Behind the grinder's partition, cables and 8 mm hoses climb from the bed to the drives under the roof. They need something to be tied to all the way up, at heights the fitter chooses. There are two such places in each machine, so 40 a year.

The hood's frame offers horizontal mild steel tubes, each 50 mm high, with their inner faces in one vertical plane. Take the lowest tube's top edge as zero: the highest tube begins at 870 mm, and another crosses from 642 to 692 mm. The outer side panel lies 20 mm behind the plane of the tubes. The lines come up through 60 mm holes in the bed, centred 63 mm in front of it.

The load is the weight of up to five hoses, or of three cables, and the pull of the ties as they are tightened. The room is dry.

A plain flat bar does this: 20 x 6 mm, 918 mm long, sawn from mild steel, welded to the frame and powder-coated with it. The length is the 870 mm between the tubes plus laps of 28 mm on the lower tube and 20 mm on the upper one.

It stands on edge, with a 6 mm edge against the tubes. Between them the 20 mm gap to the side panel stays open behind the bar, so a cable tie can go round it at almost any height; only the tube in between blocks a short piece. That is why the bar needs no holes or slots.

On edge it is also (20/6)² = 11 times as stiff against a pull into the room as it would be lying flat.

The model, in FreeCAD:

```python
"""Riser, upright as fitted. x = 0 lies against the tubes; z = 0 is the bar's lower end, 28 mm below the lowest tube's top edge."""

import FreeCAD as App
import Part
from FreeCAD import Vector

SILL_Z = 1150
ROOF_Z = 2070
SKIN = 2
CEILING = ROOF_Z - SKIN

result = Part.makeBox(20, 6, CEILING - SILL_Z, Vector(0, -3, 0))
Part.show(result)
```
